A robot's base axis ends its travel against a sliding stop. The stop runs between two steel posts, on two parallel rods. This is the lower rod.

- The posts' inner faces are 260 mm apart. Each has a 24 mm hole, 14 mm deep, on the rod's axis.
- An M12 screw comes through each post from outside and reaches 23 mm past the inner end of that post's solid web, which starts at the bottom of the 24 mm hole.
- The sliding stop is 32 mm wide, with a greased bore of 32.5 mm. It moves by hand force in normal use.
- In a crash the posts are forced apart with up to 110 kN, shared with the upper rod. This rod must survive.
- The rod sets the distance between the posts.
- Grinding dust and weld spatter; 400 a year.

The rod has two jobs: a slide for the stop and a spacer that ties the posts. Bright 42CrMo4 bar of 32 mm gives the slide 0.5 mm of play and needs turning only at its ends.

Two shoulders 260 mm apart meet the posts' faces, so the screws clamp steel on steel and the length sets the frame. Beyond them, 23.9 mm spigots enter the holes and take side load off the screws. They are 12 mm long in holes 14 mm deep, so they never bottom before the shoulders seat.

Each end is tapped M12, 25 mm deep, which leaves room beyond the screw's tip. The weakest section is the spigot round its thread: 449 - 113 = 336 mm2. Even the whole 110 kN would pull it with about 327 MPa, which this steel stands. Zinc plating keeps rust off the slide.

The model, in FreeCAD:

```python
"""Tie rod."""

import math
import FreeCAD as App
import Part
from FreeCAD import Vector

PITCH = {3: 0.5, 4: 0.7, 5: 0.8, 6: 1, 8: 1.25, 10: 1.5, 12: 1.75, 16: 2, 20: 2.5, 24: 3}
POST = 50
POST_X = 155
BOX_WIDTH = 2 * POST_X - POST
TIE_ROD = 32
TIE_SPIGOT = 24
TIE_THREAD = 25
POST_NOTCH = 21
TIE_SEATS = [(POST_NOTCH, 8, 12, 30), (0, 14, 14, 45)]  # upper and lower rod: its shoulder, the depths of its spigot's hole and of its screw's head, its screw


def level(z, x=0, y=0, way=1):
    """A placement at height z that looks up, or down."""
    return App.Placement(Vector(x, y, z), App.Rotation(Vector(1, 0, 0), 0 if way > 0 else 180))


def revolved(profile):
    """Revolves a profile of (radius, height) about the z axis."""
    points = [Vector(r, 0, z) for r, z in profile]
    face = Part.Face(Part.makePolygon(points + points[:1]))
    return face.revolve(Vector(0, 0, 0), Vector(0, 0, 1), 360)


def tap(shape, places, size, depth, pitch=None):
    """Blind threads, with the tap drill three pitches deeper and its point."""
    pitch = pitch or PITCH[size]
    core, bottom = round(size - pitch + 0.01, 1) / 2, -depth - 3 * pitch
    tool = revolved([(0, bottom - core * math.tan(math.radians(20))), (core, bottom), (core, -depth), (size / 2, -depth), (size / 2, 0), (0, 0)])
    return shape.cut([tool.transformed(place.toMatrix()) for place in places])


def tie_rod(shoulder, sunk):
    half, spigot = BOX_WIDTH / 2 + shoulder, TIE_SPIGOT / 2 - 0.05
    tip = half + sunk - 2
    radius, chamfer = TIE_ROD / 2, 1
    rod = revolved([
        (0, -tip),
        (spigot - chamfer, -tip),
        (spigot, -tip + chamfer),
        (spigot, -half),
        (radius - chamfer, -half),
        (radius, -half + chamfer),
        (radius, half - chamfer),
        (radius - chamfer, half),
        (spigot, half),
        (spigot, tip - chamfer),
        (spigot - chamfer, tip),
        (0, tip),
    ])
    return tap(rod, [level(tip), level(-tip, way=-1)], 12, TIE_THREAD)


result = tie_rod(*TIE_SEATS[1][:2])
Part.show(result)
```
